Front housing of a panelboard surge protector, holding its alarm electronics. Datum: centre of the flat lid below, 181.5 x 240 mm; x points away from the bus, z up.

- Fixed from below through lid holes at (±60, ±108).
- Face passes a cover opening 150 x 205; the cover spans z 57 to 58.5.
- Board 1.6 thick, top at z 39, screwed at (62, ±60), (-48, -60), (-22, 22).
- Lenses, flange 10 x 1.2, stem 4.4, at (40, 0), (40, ±58), (-39, -12).
- Snap-in switch, cutout 29.2 x 12.4, at (-40, 52); horn at (-42, 16).
- Printed film, 0.25 thick, edges protected.
- Plug 12.2 wide, 11.1 high, enters from +x at y -38, its underside at z 39.
- On -x, an opening 198 x 22 at the lid, with M4 threads at y ±85, z 11 for its cover.
- Indoors, V-0, 3,000 a year.

Only the face has to pass the cover, so the housing rises in three tiers. The top one is 145.5 x 200.5 mm and ends at z 63. The middle one stops at 54.5, 2.5 mm below the cover. The lowest, 173 x 227 mm, has room for four screw posts outside the opening; they hang from its ledge and merge into the end walls.

So many seats in one piece call for a moulding. PC-ABS V0 gets a 3 mm wall and 1° of draft. Bosses 6.4 mm across hang 19.5 mm from the face to the board.

The face lies 1.5 mm below a rim that guards the film's edge. Lens flanges sink flush into it, so the film can hold them down.

Behind the side opening stand three webbed ears. The outer two take heat-set M4 inserts, and the middle one backs the long cover. This opening and the 15 x 12.8 mm plug window each need a slide in the mould.

CAD program (build123d, mm):

```python
"""Housing."""

from build123d import *

WALL, DRAFT, CORE_DRAFT, CORNER_R, TIER_BLEND = 3, 1, 0.6, 4, 1
TIERS = ((173, 227, 0, 37), (158.5, 213.5, 37, 54.5), (145.5, 200.5, 54.5, 63))  # width, length, from, to
RIM = 1.5
FACE_Z = 61.5
COVER_L = 198
COVER_H = 22
COVER_SCREW_Y = 85
PLAY = 0.2
EAR_W, EAR_T, EAR_WEB, EAR_SEAT_X, COVER_STOP_X, COVER_BOSS_D, INSERT_D = 14, 4.5, 1.8, -80.4, -83, 9, 5
POSTS = [(x, y) for x in (-60, 60) for y in (-108, 108)]  # screws from under the lid
POST_D, POST_PILOT = 8.5, 3.5
PHASE_LAMPS = [(40, y) for y in (-58, 0, 58)]
ALARM_LAMP = (-39, -12)
LAMPS = [*PHASE_LAMPS, ALARM_LAMP]
LENS_FLANGE_D = 10
LENS_FLANGE_T = 1.2
LENS_STEM_D = 4.4
HORN_AT, HORN_D = (-42, 16), 3.5
ROCKER_AT = (-40, 52)
ROCKER_CUT = (29.2, 12.4)
MONITOR_Z = 39
MONITOR_POSTS = [(62, -60), (62, 60), (-48, -60), (-22, 22)]
BOSS_D = 6.4
BOSS_PILOT = 2.5
ALARM_Y, ALARM_Z, ALARM_WINDOW = -38, MONITOR_Z - 0.6, (15, 12.8)  # passes the installer's 3-pole 3.81 plug, 12.2 x 11.1
UP, DOWN = (Align.CENTER, Align.CENTER, Align.MIN), (Align.CENTER, Align.CENTER, Align.MAX)

ledge, ceiling = TIERS[0][3] - WALL, FACE_Z - WALL
with BuildPart() as housing:
    for width, length, low, high in TIERS:
        with BuildSketch(Plane.XY.offset(low)):
            RectangleRounded(width, length, CORNER_R)
        extrude(amount=high - low, taper=DRAFT)
    fillet([edge for step in housing.faces().filter_by(Plane.XY) for root in step.inner_wires() for edge in root.edges()], TIER_BLEND)
    with BuildSketch(Plane.XY.offset(high)):  # the rim guards the overlay
        RectangleRounded(width - 2 * RIM, length - 2 * RIM, CORNER_R - RIM)
    extrude(amount=FACE_Z - high, mode=Mode.SUBTRACT)
    for width, length, low, high in TIERS:
        floor = max(low - WALL, 0)
        with BuildSketch(Plane.XY.offset(floor)):
            RectangleRounded(width - 2 * WALL, length - 2 * WALL, CORNER_R / 2)
        extrude(amount=min(high - WALL, ceiling) - floor, taper=DRAFT, mode=Mode.SUBTRACT)
    with BuildSketch(Plane.XY.offset(ledge)):  # posts for the lid's screws
        with Locations(POSTS):
            RectangleRounded(POST_D, POST_D, 2)
    extrude(amount=-ledge, taper=CORE_DRAFT)
    with BuildSketch(Plane.XY.offset(ledge)):  # ears, webbed to the wall: two take the side cover's screws, one backs it
        with Locations([(WALL - TIERS[1][0] / 2, y) for y in (-COVER_SCREW_Y, 0, COVER_SCREW_Y)]):
            Rectangle(EAR_T + WALL + 1, EAR_W, align=(Align.MAX, Align.CENTER))
            with Locations((-EAR_T, 0)):
                Rectangle(2 * WALL, EAR_W - 2 * EAR_WEB, align=(Align.MAX, Align.CENTER), mode=Mode.SUBTRACT)
    extrude(amount=COVER_H / 2 - EAR_W / 2 - ledge, taper=CORE_DRAFT)
    with BuildSketch(Plane.XY.offset(ceiling)):
        with Locations(MONITOR_POSTS):
            Circle(BOSS_D / 2)
    extrude(amount=MONITOR_Z - ceiling, taper=CORE_DRAFT)
    for places, pilot, mouth, floor in ((POSTS, POST_PILOT, 0, ledge), (MONITOR_POSTS, BOSS_PILOT, MONITOR_Z, ceiling)):
        with BuildSketch(Plane.XY.offset(mouth)):
            with Locations(places):
                Circle(pilot / 2)
        extrude(amount=floor - mouth, taper=CORE_DRAFT, mode=Mode.SUBTRACT)
    with Locations((COVER_STOP_X, 0, 0)):  # opening for the side cover
        Box(2 * WALL, COVER_L, COVER_H, align=(Align.MAX, Align.CENTER, Align.MIN), mode=Mode.SUBTRACT)
    with Locations([Location((EAR_SEAT_X, y, COVER_H / 2), (0, 90, 0)) for y in (-COVER_SCREW_Y, COVER_SCREW_Y)]):
        Cylinder(COVER_BOSS_D / 2 + PLAY, WALL, align=DOWN, mode=Mode.SUBTRACT)
        Cylinder(INSERT_D / 2, EAR_T, align=UP, mode=Mode.SUBTRACT)
    with Locations((TIERS[1][0] / 2, ALARM_Y, ALARM_Z)):
        Box(3 * WALL, *ALARM_WINDOW, align=UP, mode=Mode.SUBTRACT)
    with BuildSketch(Plane.XY.offset(FACE_Z)):
        with Locations(LAMPS):
            Circle(LENS_STEM_D / 2 + PLAY)
        with Locations(HORN_AT):
            Circle(HORN_D / 2)
        with Locations(ROCKER_AT):
            Rectangle(*ROCKER_CUT)
    extrude(amount=-WALL, mode=Mode.SUBTRACT)
    with Locations([(x, y, FACE_Z) for x, y in LAMPS]):
        Cylinder(LENS_FLANGE_D / 2 + PLAY, LENS_FLANGE_T, align=DOWN, mode=Mode.SUBTRACT)

result = housing.part
```
